Design the fork that joins a robot's free front wheel to its swivel. The datum is the swivel's lower face, on the vertical swivel axis.

- The wheel is 174 mm in diameter and 45 wide. Its axle lies 124 mm below the datum and 49 mm behind it.
- Hub and collars fill 52 mm between the legs.
- The axle is a sleeve nut, 7.96 mm across and 66 long under its head. It goes in over a 1.6 mm washer, and a screw clamps it from the other end.
- An M12 bolt comes down on the swivel axis and ends 29 mm below the datum. Its lock nut is 18 mm across flats and 14.4 high, and no spanner reaches it.
- The swivel's lower face is 25 mm across and turns with the fork. Round it the fixed bearing housing, 39 across, begins 1 mm above the datum, and the head tube, 42 across, 3 mm above.
- The fork turns full circle under other tubes and sheet that begin 5 mm above the datum.
- It must take 245 N upwards or sideways at the axle.
- It works in mud and rain; 200 a year.

The legs must sweep back 49 mm, swell at the crown and leave room for a wheel. Investment casting in A356 gives that shape in one piece, from a wax die that 200 a year can carry. Only seats and holes are machined.

The arch is 52 mm wide and ends 22 mm below the datum, 15 above the tyre's top. Its corners have a 20 mm radius where the legs bend most. With 245 N sideways, each leg carries 122 N at 82 mm, or 10 N m. The leg is 10.5 thick at its middle and thins towards both edges. Counting 50 mm of its length at 9 thick, that is about 15 MPa.

The crown is 12 mm thick over the nut, which leaves 17 mm of bolt for a 14.4 mm nut. A hexagonal pocket, 18.6 across, keeps the nut from turning.

Spot faces 66 mm apart give the washers flat seats. With its washer, the sleeve ends 1.6 mm inside the far face, and still 1.3 once the legs are drawn in, so the screw clamps the legs and not the sleeve.

Left as cast, the arch would have no play over the 52 mm of hub and collars, and a casting of this width varies by some 0.3 mm either way, so some wheels would not go in. The collars' seats are therefore milled to 52.1 to 52.3 mm apart, from 10 mm above the axle down to the leg's end, since the collars come in from below. The casting has 0.5 mm to spare there inside each leg. That makes the cast arch narrower below, so its core leaves the wax die lengthwise, after the nut pocket's core has been drawn down.

The screw draws the legs in by the rest, at most 0.15 mm each. Over the same 82 mm that bends them with about 22 MPa, or 37 together with the sideways load. A356 yields at some 80 even as cast.

The part in build123d (millimetres):

```python
"""Caster fork. The origin is on the floor under the swivel axis, 211 below the brief's datum; x points to the rear, z up."""

from math import cos, pi, sin
from build123d import *

CLEAR = {2.5: 2.9, 3: 3.4, 4: 4.5, 5: 5.5, 8: 8.2, 12: 12.2}
RAIL_Z = 229
HEAD_H = 30
HEAD_Z = RAIL_Z - HEAD_H / 2
TRAIL = 49
CASTER_R = 87
CAP_H, FORK_BOSS = 3, 32
FORK_TOP, FORK_GAP, FORK_ARCH, FORK_NUT_Z, FORK_SEAT = HEAD_Z - CAP_H, 52, 189, 199, (17, 33)  # the axle's spot faces: diameter, y
FORK_COLLAR = (26.1, CASTER_R + 10)  # the collars' seats, milled 52.1 to 52.3 apart: y, top; the casting has 0.5 to spare on each
FORK_ROWS = [(75, 41, 57, 31, 6), (85, 33, 62, 34, 6), (100, 25, 61, 35, 6), (120, 14, 57, 36, 5), (140, 1, 53, 37, 4.5), (160, -14, 47, 37, 4),
             (176, -25, 41, 36, 3.2), (189, -28, 35, 33, 2.7), (199, -27, 29, 28, 2.3), (207, -21, 21, 21, 2)]  # z, front, rear, half width, fullness
Y = Vector(0, 1, 0)
Z = Vector(0, 0, 1)
ADD, CUT = Mode.ADD, Mode.SUBTRACT
FROM_FLOOR = (Align.CENTER, Align.CENTER, Align.MIN)


def outline(points, plane=Plane.XY):
    """A face through its corners (u, v); a third number rounds that corner."""
    with BuildSketch(plane) as sketch:
        Polygon(*[p[:2] for p in points], align=None)
        for p in points:
            if len(p) > 2:
                fillet(sketch.vertices().sort_by_distance((p[0], p[1], 0))[0], p[2])
    return sketch.sketch


def hexagon(flats, plane=Plane.XY):
    with BuildSketch(plane) as sketch:
        RegularPolygon(flats / 2, 6, major_radius=False)
    return sketch.sketch


def level(z):
    return Plane.XY.offset(z)


def facing(at, way):
    """The place of a part whose own z points along way."""
    return Plane(at, z_dir=way).location


def rods(places, way, d, length, mode=ADD):
    with Locations(*[facing(at, way) for at in places]):
        Cylinder(d / 2, length, align=FROM_FLOOR, mode=mode)


def holes(places, way, d, depth):
    rods(places, way, d, depth, CUT)


def fork_section(z, front, rear, half, full):
    power = lambda v: abs(v) ** (2 / full) * (1 if v > 0 else -1)
    turns = [2 * pi * (k + 0.5) / 24 for k in range(24)]
    points = [Vector((front + rear) / 2 + (rear - front) / 2 * power(cos(t)), half * power(sin(t)), z) for t in turns]
    return Face(Wire([Edge.make_spline(points, periodic=True, parameters=list(range(25)))]))


def fork_body():
    with BuildPart() as part:
        loft([fork_section(*row) for row in FORK_ROWS])
        rods([(0, 0, FORK_TOP)], -Z, FORK_BOSS, 7)
    return part.part


def fork_room():
    """The arch for the wheel, milled wider at the collars' seats, and the pocket that holds the stem's nut."""
    seat, top = FORK_COLLAR
    with BuildPart() as part:
        extrude(outline([(-seat, 0), (seat, 0), (seat, top), (FORK_GAP / 2, top), (FORK_GAP / 2, FORK_ARCH, 20), (-FORK_GAP / 2, FORK_ARCH, 20),
                         (-FORK_GAP / 2, top), (-seat, top)], Plane.YZ), 2 * CASTER_R, both=True)
        extrude(hexagon(18.6, level(FORK_NUT_Z)), -CASTER_R / 2)
    return part.part


body, room = fork_body(), fork_room()
with BuildPart() as part:
    add(body)
    add(room, mode=CUT)
    holes([(0, 0, FORK_TOP)], -Z, CLEAR[12], FORK_TOP - FORK_NUT_Z)
    holes([(TRAIL, -FORK_GAP, CASTER_R)], Y, CLEAR[8], 2 * FORK_GAP)
    for s in (-1, 1):
        holes([(TRAIL, s * FORK_SEAT[1], CASTER_R)], Y * s, FORK_SEAT[0], 5)

result = part.part
```
